The contact gap of a vacuum breaker pole is set at the live end of its insulating push rod. This part is the metal end on which that is done.

- It is held in the end of a cast resin rod with a core of 27 mm. At least 9 mm of resin must surround it, and it may go at most 50 mm deep.
- The casting mould closes round it at the rod's end face.
- Resin and metal see 40.5 kV, so no sharp corner may end inside the rod.
- Outside, it carries a cross-bar 20 mm long with a 12.1 mm bore, centred 43 mm from the end face. A thin M12 nut, 6 mm high, holds it on each side.
- The cross-bar must be adjustable by 10 mm either way.
- It works the moving contact through a lever: the cross-bar sits 120 mm from the lever's pivot, the contact's rod 58 mm on the other side.
- Tightening the nuts must not twist the joint in the resin.
- Load 1.45 kN, push and pull, 10,000 times.
- 1,500 pieces a year.

One piece of C45 hexagon bar gives the thread, the spanner flats and the resin grip, so it is turned from 19 mm bar and zinc-plated.

The buried shank is 8.5 mm thick and 45 mm long. That leaves (27 - 8.5) / 2 = 9.25 mm of resin round it. It is knurled for grip, and its end is rounded to ease the electric field. The load shears the resin with only 1,450 / (π x 8.5 x 45) = 1.2 N/mm², and the shank carries 1,450 / 56.7 = 25.6 N/mm².

Next comes a plain land of 2 mm, on which the mould shuts. The hexagon beyond it is 5 mm high; a spanner there takes the nuts' torque before it reaches the resin.

The M12 end stands out 76 mm. The cross-bar can move 12 mm inward and 15 mm outward, and one turn of the nuts shifts the contact by 1.75 x 58 / 120, about 0.8 mm.

The part in OpenSCAD (millimetres):

```openscad
// Rod stud. M12 stud with a hexagon to hold it by; its nuts set the contact gap.

$fn = 96;

HEX_BAR = 19.05;
CAST_IN = 45;

ROD_SHANK = [8.5, CAST_IN, 1];  // under 9.25 of resin
SEAL_LAND = 2;                  // the mould shuts on a plain land
ROD_STUD_OUT = 76;
ROD_STUD_HEX = 7;

module hexagon(flats) {
    circle(r = flats / sqrt(3), $fn = 6);
}

// What the resin grips: diamond knurled, and rounded to ease the field.
// Stands on its rounded end.
module knurled_end(diameter, length, radius) {
    rotate_extrude()
        polygon(concat(
            [[0, 0]],
            [for (i = [0 : 24])
                let (a = -90 + 90 * i / 24)
                [diameter / 2 - radius + radius * cos(a), radius + radius * sin(a)]],
            [[diameter / 2, length], [0, length]]
        ));
}

// A round bar with a chamfer on its top end.
module stud(diameter, length, edge) {
    rotate_extrude()
        polygon([
            [0, 0],
            [diameter / 2, 0],
            [diameter / 2, length - edge],
            [diameter / 2 - edge, length],
            [0, length]
        ]);
}

union() {
    translate([0, 0, SEAL_LAND])
        linear_extrude(ROD_STUD_HEX - SEAL_LAND)
            hexagon(HEX_BAR);

    // the shank and its land run on into the hexagon
    translate([0, 0, -ROD_SHANK[1]])
        knurled_end(ROD_SHANK[0], ROD_SHANK[1] + ROD_STUD_HEX, ROD_SHANK[2]);

    translate([0, 0, SEAL_LAND])
        stud(12, ROD_STUD_OUT - SEAL_LAND, edge = 1.2);
}
```
